End plate of a soil tiller. It holds a rotor bearing, a drive motor and two parking stands.

Datum: rotor axis, x forward, z up.

- Bearing housing: 170 mm nose on the axis, four M16 on a 214 circle at 45 degrees.
- The rotor, with its 90 mm shaft collar, drops out downward. A filler closes that way, on M12 at (±72, -155).
- Motor at (-351, 475), flange 165 square. It shifts 5 mm each way along the line to the rotor; M12 at ±45 along it, ±112 across.
- Wire knife: M10 at (±30, 138).
- Roof sheet outside: (-528, -113), (-528, 537), (-428, 637), (90, 637), (555, 535). Front bar 120 square at (617, 477).
- Skid under z = -178.
- Stands: 60 mm tubes at x = -580 and 455, z -33 to 117, up to 10.4 kN each.
- Eight a year.

Bearing, motor and stands all hang on this plate, and most of their screws go straight into it. It is therefore 20 mm thick, which gives an M16 thread one and a quarter diameters. S355 welds well to the roof sheet and the front bar, and one laser cut makes the whole outline.

A slot 98 mm wide runs from the lower edge up to the bearing's hole. The shaft's collar passes with 4 mm on each side, so the rotor comes out without dismantling the frame.

The motor passes through a window of 190 x 180 mm, turned to the belt's line, with room to shift for tension.

Two tabs, 150 mm high, reach out to the stands. At the front one's root, 10,400 N x 223 mm / 75,000 mm3 = 31 MPa of bending. The tube sits beside the plate, and the middle of its foot, where the ground pushes, is 73 mm from the plate's middle, so it twists the tab too: 3 x 10,400 N x 73 mm / (150 mm x 20 mm x 20 mm) = 38 MPa of shear. Together that is about 73 MPa, where S355 of this thickness yields at 345. Below the front bar the edge is scooped back.

All holes go straight through, so the same plate serves both ends.

The model, in build123d:

```python
"""Tool side. The rotor drops out through the slot once its bearing housings, the fillers and the skids are off. The two tabs carry the parking stands.
Drawn flat from the machine's origin, x forward and y up: the rotor's axis, the brief's datum, is at (2860, 1073)."""

import math
from build123d import *

LUG = 20
SLIP = 0.3  # play of a turned part in a cut hole
FACE_X = 2332
ROTOR = (2860, 1073)
TOOL_L = 1205
TOOL_BASE = 895
BAR = 120
BAR_Z = 1550
TOOL_BACK = [(FACE_X, 960), (FACE_X, 1610), (2432, 1710), (2950, 1710), (FACE_X + TOOL_L - BAR - 2, 1608)]
MOTOR_HOLE = (190, 180)
MOTOR_SLOTS = [(x, y) for x in (-45, 45) for y in (-112, 112)]
ROTOR_SLOT, FILLER_SCREWS, FILLER_Z = 98, (-72, 72), TOOL_BASE + 23
STAND_X = (2280, 3315)
STAND_Z = (1040, 1190)
STAND_SLEEVE = (60, 4)
BELT_SPAN, BELT_ANGLE = 590.7, 126.5  # for a belt of 135 teeth, 14M-1890
HOUSING_NOSE = 170
HOUSING_PCD = 214
KNIFE_AT = (ROTOR[0], ROTOR[1] + HOUSING_NOSE / 2 + 8)  # the knife's edge, 3 off the seal ring that turns with the rotor round the housing's nose
CUT = Mode.SUBTRACT


def polar(r, angle, centre=(0, 0)):
    return centre[0] + r * math.cos(math.radians(angle)), centre[1] + r * math.sin(math.radians(angle))


def ring(d, count, start=0, centre=(0, 0)):
    return [polar(d / 2, start + 360 * k / count, centre) for k in range(count)]


def shifted(at, points):
    return [(at[0] + x, at[1] + y) for x, y in points]


def heading(a, b):
    return math.degrees(math.atan2(b[1] - a[1], b[0] - a[0]))


MOTOR = polar(BELT_SPAN, BELT_ANGLE, ROTOR)


def outline(*points, mode=Mode.ADD):
    """A closed outline; a third number rounds that corner."""
    face = Face(Wire.make_polygon([p[:2] for p in points]))
    if face.normal_at().Z < 0:
        face = Face(Wire.make_polygon([p[:2] for p in reversed(points)]))
    for radius in sorted({p[2] for p in points if len(p) > 2}):
        corners = [Vector(p[:2]) for p in points if p[2:] == (radius,)]
        face = face.fillet_2d(radius, [v for v in face.vertices() if any((v.center() - c).length < 1e-6 for c in corners)])
    add(face, mode=mode)


def holes(d, *points):
    with Locations(*points):
        Circle(d / 2, mode=CUT)


def window(centre, w, h, r):
    with Locations(centre):
        RectangleRounded(w, h, r, mode=CUT)


HOUSING_BOLTS = ring(HOUSING_PCD, 4, 45)
SLOT_BOLTS = [polar(math.hypot(*p), BELT_ANGLE + heading((0, 0), p)) for p in MOTOR_SLOTS]
KNIFE_SCREWS = [(-30, 45), (30, 45)]

nose, (low, high), rear, front = FACE_X + TOOL_L, STAND_Z, STAND_X[0] - STAND_SLEEVE[0] / 2, STAND_X[1] + STAND_SLEEVE[0] / 2
with BuildPart() as part:
    with BuildSketch():
        outline((FACE_X, TOOL_BASE), (3080, TOOL_BASE), (3102, low, 30), (front, low), (front, high), (3082, high, 30), (2940, 1430, 40), (nose, BAR_Z - BAR / 2 - 15),
            (nose, BAR_Z + BAR / 2 + 5), *TOOL_BACK[3:0:-1], (FACE_X, high, 10), (rear, high), (rear, low), (FACE_X, low, 10))
        holes(HOUSING_NOSE + SLIP, ROTOR)
        window((ROTOR[0], TOOL_BASE), ROTOR_SLOT, 2 * (ROTOR[1] - TOOL_BASE), 1)
        holes(16, *shifted(ROTOR, HOUSING_BOLTS))
        with Locations(MOTOR):
            RectangleRounded(*MOTOR_HOLE, 30, rotation=BELT_ANGLE, mode=CUT)
        holes(12, *shifted(MOTOR, SLOT_BOLTS), *[(ROTOR[0] + x, FILLER_Z) for x in FILLER_SCREWS])
        holes(10, *shifted(KNIFE_AT, KNIFE_SCREWS))
    extrude(amount=LUG / 2, both=True)

result = part.part
```
